Between the two covers of a mini servo, each 35.1 x 15.1 mm with 0.7 corner bevels, a middle housing from z = 1.6 to 17.2 must draw 1.5 W out of a motor 12 mm across that stands at x = 6.2 from z = 4 to 16 (datum: middle of the servo's underside). It also takes a gear deck, pressed into a 33.1 x 13.1 outline with 4.4 corner bevels from z = 16 upward; a circuit board of 28.2 x 12.2 x 0.8 from x = -13.5, top at z = 3.7; a potentiometer and its holder, 13.4 x 10.9, hanging at x = -8.8 down to z = 5.6; a gear pin 1.8 across, which stands on the housing at x = -0.4, z = 16; the lower cover's corner lips, 32.4 x 12.4 over all, which reach up to z = 2.8; and four 1.6 mm screws at x = ±15.5, y = ±5.5. A soft lead sleeve leaves at the -x end through a way 5 wide and 2.2 high, with a lip 7.2 wide behind the wall up to z = 4.9; the yearly need is 20,000, for use up to 60 °C.

Heat decides the material: aluminium 6063-T6, with the motor in a bore of 12.1 so that only 0.05 of heat paste lies between them. Nearly everything inside runs straight through, so I extrude the section with a solid seat for the motor and a void on each side, then saw it, mill the ends, and bore the seat and the screw holes. The web left round the seat, 0.95 thick, also carries the gear pin.

Milling adds the deck's recess, 0.02 a side under the deck's size for the press, and the room for the board and the lower cover's lips. The wall is 1.25, but 0.6 thicker in the half away from the motor. That leaves a ledge for the deck above and the board below.

A notch and a pocket behind it trap the sleeve. Five grooves, 1.2 wide and 0.3 deep, run round the outside for looks. They are cut after anodising, so they stay bright. That makes them no help in cooling: their sides add 3 mm to the 15.6 of height, but 6 mm of it is now bare metal, which radiates far less than an anodised wall. Beside the motor, 1.2 of wall is left under them.

The part in CadQuery (millimetres):

```python
"""Middle case."""

import math
import cadquery as cq

BODY_L = 35.1
BODY_W = 15.1
CORNER = 0.7                              # bevel on the upright corners
CASE_Z0, CASE_Z1 = 1.6, 17.2              # the two seams
WALL = 1.0
FIT = 0.05
SCREW_X, SCREW_Y = 15.5, 5.5              # case screws
SCREWS = [(sx * SCREW_X, sy * SCREW_Y) for sx in (-1, 1) for sy in (-1, 1)]
SCREW_WALL = 1.6                          # from a screw's axis to the room inside
CASE_SCREW_HOLE = 1.8
MOTOR_PINION, WHEEL_1 = (0.2, 10), (0.2, 56)      # module, teeth
PINION_3, OUTPUT_WHEEL = (0.4, 12), (0.4, 30)


def pitch_r(gear):
    module, teeth = gear
    return module * teeth / 2


OUT_X = -8.8
MIDDLE_X = OUT_X + pitch_r(OUTPUT_WHEEL) + pitch_r(PINION_3)
MOTOR_X = MIDDLE_X + pitch_r(WHEEL_1) + pitch_r(MOTOR_PINION)
DECK_Z0 = 16
DECK_R = 2
DECK_PRESS = 0.02
GROOVES, GROOVE_Z, GROOVE_W, GROOVE_PITCH, GROOVE_DEPTH = 5, 4.4, 1.2, 2.35, 0.3
SEAM_BREAK = 0.15                                          # chamfer along both seams
CASE_WALL, ROOM_R, WEB, WEB_R = 1.25, 1.5, 1, 0.5
LEDGE = 0.6                                                # the wall is this much thicker under the output, to seat deck and board
NOTCH_W, NOTCH_H = 5, 2.2
CATCH_W, CATCH_L, CATCH_Z, CATCH_R = 7.4, 3.2, 5, 0.75     # pocket for the sleeve's lip
MOTOR_D = 12
BOARD_Z = 2.9
BOARD_T = 0.8
BOARD_TOP = BOARD_Z + BOARD_T             # its copper-free edges lie on the case's ledge here
WEB_Z = BOARD_TOP + 0.5                   # the motor seat's webs end clear of the tracks
UP = (True, True, False)


def level(z):
    return cq.Workplane("XY", origin=(0, 0, z))


def octagon(length, width, corner):
    """The corners of a rectangle with bevelled corners, anticlockwise."""
    x, y = length / 2, width / 2
    quarter = [(x, y - corner), (x - corner, y)]
    half = quarter + [(-a, b) for a, b in reversed(quarter)]
    return half + [(-a, -b) for a, b in half]


def outline_points(inset=0):
    return octagon(BODY_L - 2 * inset, BODY_W - 2 * inset, CORNER - inset * (2 - math.sqrt(2)))


def room_points(wall, screw_wall=SCREW_WALL):
    """The room inside the walls; its corners are cut off round the case screws."""
    length, width = BODY_L - 2 * wall, BODY_W - 2 * wall
    return octagon(length, width, (length + width) / 2 - SCREW_X - SCREW_Y + screw_wall * math.sqrt(2))


def plate(points, z0, z1, radius=0):
    body = level(z0).polyline(points).close().extrude(z1 - z0)
    return body.edges("|Z").fillet(radius) if radius else body


def disc(x, y, z0, z1, d):
    return level(z0).moveTo(x, y).circle(d / 2).extrude(z1 - z0)


def ledge_points():
    """The room inside the ledge that seats the deck and the board."""
    return room_points(CASE_WALL + LEDGE, SCREW_WALL + LEDGE)


def recess_points():
    """The recess that the deck is pressed into."""
    return room_points(WALL + DECK_PRESS, SCREW_WALL + DECK_PRESS)


def case_void(points, side):
    """A void of the extrusion, before or behind the motor seat"""
    seat_r = MOTOR_D / 2 + WEB

    def at_web(edge):
        c = edge.Center()
        return abs(math.hypot(c.x - MOTOR_X, c.y) - seat_r) < 1e-3 and abs(c.y) > 1

    return (
        plate(points, CASE_Z0, CASE_Z1, ROOM_R)
        .cut(disc(MOTOR_X, 0, CASE_Z0, CASE_Z1, 2 * seat_r))
        .solids(side)
        .edges("|Z")
        .filter(at_web)
        .fillet(WEB_R)
    )


case = (
    plate(outline_points(), CASE_Z0, CASE_Z1)
    .faces("<Z or >Z")
    .edges()
    .chamfer(SEAM_BREAK)
    .cut(case_void(ledge_points(), "<X"))
    .cut(case_void(room_points(CASE_WALL), ">X"))
)

# Grooves round the outside
for k in range(GROOVES):
    case = case.cut(
        level(GROOVE_Z + k * GROOVE_PITCH)
        .rect(BODY_L + 1, BODY_W + 1)
        .polyline(outline_points(GROOVE_DEPTH))
        .close()
        .extrude(GROOVE_W)
    )

# Deck recess, board room with its ledge, motor seat and screw passages
case = (
    case.cut(plate(recess_points(), DECK_Z0, CASE_Z1, DECK_R))
    .cut(plate(room_points(CASE_WALL), CASE_Z0, BOARD_TOP, ROOM_R))
    .cut(plate(ledge_points(), CASE_Z0, WEB_Z, ROOM_R))
    .cut(disc(MOTOR_X, 0, CASE_Z0, CASE_Z1, MOTOR_D + 2 * FIT))
    .cut(level(0).pushPoints(SCREWS).circle(CASE_SCREW_HOLE / 2).extrude(CASE_Z1))
)

# Notch for the sleeve's neck, and pocket for its lip
notch = (
    level(CASE_Z0)
    .box(2 * (CASE_WALL + CATCH_R), NOTCH_W, NOTCH_H, centered=UP)
    .translate((-BODY_L / 2, 0, 0))
)
pocket = (
    level(CASE_Z0)
    .box(CATCH_L, CATCH_W, CATCH_Z - CASE_Z0, centered=UP)
    .edges("|Z")
    .fillet(CATCH_R)
    .translate((CASE_WALL + CATCH_L / 2 - BODY_L / 2, 0, 0))
)

result = case.cut(notch).cut(pocket)
```
